A trolling motor's steering tube, 20 mm across, lies in half-round cradles in a plastic housing. We need the cap that holds it down from above while letting it twist through 210 degrees.

Take the tube's axis as datum. The housing's screw towers end level with the axis, 16.5 mm to each side, and take 4.2 mm tapping screws with heads 8 mm across. Two caps are used, 61 mm apart along the tube. At the aft one, two retaining rings on the tube, 14.5 mm apart, run against the cap's sides and locate the tube lengthwise. Over the forward one, the housing's ceiling is 14.5 mm above the axis.

When someone leans on the extended grip with 150 N, 400 mm beyond the forward cap, the tube levers up against the aft cap. Both caps should be the same piece: 60,000 a year, in a damp housing.

Leaning on the grip lifts the aft cap with 150 x 400/61 = 980 N, or 490 N at each screw. A moulded arch in PA6-GF30 takes that and lets the tube turn without grease.

The bore is 20.2 mm, so the tube has 0.1 mm a side. The arch is 3 mm thick and tops out at 13.1 mm, under the ceiling. It is 14 mm wide, which leaves the retaining rings 0.5 mm in all.

The feet are 4.4 mm thick. Between arch and screw, 490 N acts on an arm of about 5 mm and bends a 14 x 4.4 mm section to roughly 54 MPa, which this nylon carries. The thickness also lifts the screw heads to where the arch has curved away, so an 8 mm head just clears it.

The feet reach 4.5 mm past the centres of the 4.4 mm screw holes, and their corners are rounded to 3 mm. The piece is symmetrical, so it can't be fitted the wrong way round.

The part in OpenSCAD (millimetres):

```openscad
// Saddle clamp.

$fn = 96;

DRAFT = 0.6;
SADDLE_Y = 16.5;
SADDLE_W = 14;
SADDLE_T = 3;
SADDLE_FOOT = 4.4;
SADDLE_BORE = 20.2;
CORNER_R = 3;
HOLE_D = 4.4;
eps = 0.01;

// Rounded block that narrows upwards by the draft
module outline() {
    x = SADDLE_W / 2 - CORNER_R;
    y = SADDLE_Y + 4.5 - CORNER_R;
    hull()
        for (sx = [-1, 1], sy = [-1, 1])
            translate([sx * x, sy * y, 0])
                cylinder(h = SADDLE_BORE, r1 = CORNER_R,
                         r2 = CORNER_R - SADDLE_BORE * tan(DRAFT));
}

// The side profile: an arch on two feet
module profile() {
    rotate([90, 0, 90])
        linear_extrude(2 * SADDLE_W, center = true)
            difference() {
                union() {
                    circle(r = SADDLE_BORE / 2 + SADDLE_T);
                    square([4 * SADDLE_Y, 2 * SADDLE_FOOT], center = true);
                }
                circle(d = SADDLE_BORE);
            }
}

// Round holes that are 4.4 across at the bottom and widen by the draft
module holes() {
    for (y = [-SADDLE_Y, SADDLE_Y])
        translate([0, y, -eps])
            cylinder(h = SADDLE_FOOT + 2 * eps,
                     r1 = HOLE_D / 2 - eps * tan(DRAFT),
                     r2 = HOLE_D / 2 + (SADDLE_FOOT + eps) * tan(DRAFT));
}

module saddle() {
    difference() {
        intersection() {
            outline();
            profile();
        }
        holes();
    }
}

saddle();
```
